This is the body of a slope mower's electrical box; flat ends and a hinged lid close it. Datum: middle of its lower front edge. Weight far back costs climbing ability, so keep it short. 600 a year, in rain and dust.

- Frame: M8 bolts through the front at 255 each side, 40 up, and through the floor at 282 each side, 24 back.
- Two 6.5 kg batteries, 181 wide, 77 deep, 170 high, against the front, centred 121.5 each side, strapped to it. Two relays hang beside them.
- Behind them, a row of screwed-down units, 512 wide in all and up to 64 deep.
- Three M32 cable glands face forward.
- Lid hinges: M5 screws 12.5 back, at 170 and 200 each side. An M6 lid screw enters mid-rear, 20 up.

Everything must be reachable from above and behind.

The contents set the size. Batteries 77 deep and a row 64 deep fit in a body 156 from front to back, and the 512 row fits its 602 width with room for cables. At 183 high it clears the 170 batteries.

I fold it from one 2 mm DC01 sheet with three bends: floor, full front wall, a top strip and a low rear lip. The front wall carries the straps, relays and glands. The strip is only 27 deep, enough for the hinges. A battery tilted back by 11 degrees moves its top about 32 mm and lifts out past it. The rear lip is 32 high, so hands and screwdrivers reach the row from behind, yet it stiffens the floor and holds the lid screw.

The hinge and lid screws get holes for self-clinching nuts, as 2 mm sheet is too thin to tap well. Two 6 mm holes near the ends of the floor drain water.

The model, in build123d:

```python
"""Box."""

from build123d import *

LEFT, RIGHT = SIDES = (-1, 1)
BOX_T = 2
BOX_HALF = 301
BOX_H = 183
BOX_L = 159
BOX_STRIP = 27
BOX_LIP = 32
BOX_IN = BOX_L - BOX_T - 1  # the outside of the rear lip
LID_SCREW_Z = 20
HINGE_X = 27.5
HINGE_Y = 185
HINGE_SCREWS = [(15, -15), (15, 15)]
CLINCH_HOLES = {5: 6.4, 6: 8.7}
GLANDS = [(-274, 146), (0, 131), (274, 146)]
GLAND_HOLE = 32.3
DRAINS = [(140, -288), (140, 288)]
WALL_BOLTS, FLOOR_BOLTS = [(-255, 40), (255, 40)], [(24, -282), (24, 282)]
BATTERY_Y = 121.5
STRAP_Z = 97
STRAP_BOLT = 106
ROW_X = 118  # the row of controls behind the batteries
DRIVER_Y, BOARD_Y, BLOCK_Y, BREAKER_Y, RECEIVER_Y = -205, -72, 52, 148, 236
DRIVER_HOLES = [(x, y) for x in (-22, 22) for y in (-55, 55)]
BLOCK_HOLES, BREAKER_HOLES, RECEIVER_HOLES = [(0, -36), (0, 36)], [(0, -46), (0, 46)], [(0, -28), (0, 28)]
CONTACTOR_AT, STARTER_RELAY_AT, RELAY_HOLES = (266, 87), (-258, 87), [(0, -27), (0, 27)]
BOARD_HOLES = [(x, y) for x in (-63, 63) for y in (-27, 27)]


def flange(plane, a, b, angle, t, r=None):
    """Adds the bend of a sheet that lies 0 to t over the plane, at its edge a-b (metal on the left; a positive angle folds up).
    Gives the plane of the next leg: its origin in the middle of the bend's end, y along the leg, x from b to a."""
    r = r or t
    start, end, n = plane.from_local_coords(Vector(*a)), plane.from_local_coords(Vector(*b)), plane.z_dir
    along, middle = (end - start).normalized(), (start + end) / 2
    axis = Axis(middle + n * (t + r if angle > 0 else -r), along * (-1 if angle > 0 else 1))
    revolve(Face(Wire.make_polygon([start, end, end + n * t, start + n * t])), axis, abs(angle))
    return Plane(axis.position + (middle - axis.position).rotate(axis, abs(angle)), x_dir=-along, z_dir=n.rotate(axis, abs(angle)))


def leg(width, length):
    """A plain leg, for a sketch on the plane that flange gives."""
    return Rectangle(width, length, align=(Align.CENTER, Align.MIN))


def holes(d, places):
    with Locations(*places):
        Circle(d / 2, mode=Mode.SUBTRACT)


ROW_HOLES = [(ROW_X + x, at + y) for at, places in ((DRIVER_Y, DRIVER_HOLES), (BLOCK_Y, BLOCK_HOLES), (BREAKER_Y, BREAKER_HOLES), (RECEIVER_Y, RECEIVER_HOLES)) for x, y in places]
STANDOFFS = [(ROW_X - y, BOARD_Y + x) for x, y in BOARD_HOLES]
RELAY_SCREWS = [(y + u, z + v) for y, z in (CONTACTOR_AT, STARTER_RELAY_AT) for u, v in RELAY_HOLES]
STRAP_SCREWS = [(s * BATTERY_Y + k * STRAP_BOLT, STRAP_Z) for s in SIDES for k in SIDES]

t = BOX_T
wall_h = BOX_H - 4 * t
with BuildPart() as box:
    with BuildSketch():
        with Locations((2 * t, 0)):
            Rectangle(BOX_IN - 4 * t, 2 * BOX_HALF, align=(Align.MIN, Align.CENTER))
        holes(9, FLOOR_BOLTS)
        holes(4.5, ROW_HOLES)
        holes(3.4, STANDOFFS)
        holes(6, DRAINS)
    extrude(amount=t)
    wall = flange(Plane.XY, (2 * t, BOX_HALF), (2 * t, -BOX_HALF), 90, t)
    with BuildSketch(wall):
        leg(2 * BOX_HALF, wall_h)
        for d, places in ((GLAND_HOLE, GLANDS), (9, WALL_BOLTS), (5.5, STRAP_SCREWS), (4.5, RELAY_SCREWS)):
            holes(d, [(y, z - 2 * t) for y, z in places])
    extrude(amount=t)
    with BuildSketch(flange(wall, (BOX_HALF, wall_h), (-BOX_HALF, wall_h), 90, t)):
        leg(2 * BOX_HALF, BOX_STRIP - 2 * t)
        holes(CLINCH_HOLES[5], [(s * HINGE_Y + y, HINGE_X - x - 2 * t) for s in SIDES for x, y in HINGE_SCREWS])
    extrude(amount=t)
    with BuildSketch(flange(Plane.XY, (BOX_IN - 2 * t, -BOX_HALF), (BOX_IN - 2 * t, BOX_HALF), 90, t)):
        leg(2 * BOX_HALF, BOX_LIP - 2 * t)
        holes(CLINCH_HOLES[6], [(0, LID_SCREW_Z - 2 * t)])
    extrude(amount=t)

result = box.part
```
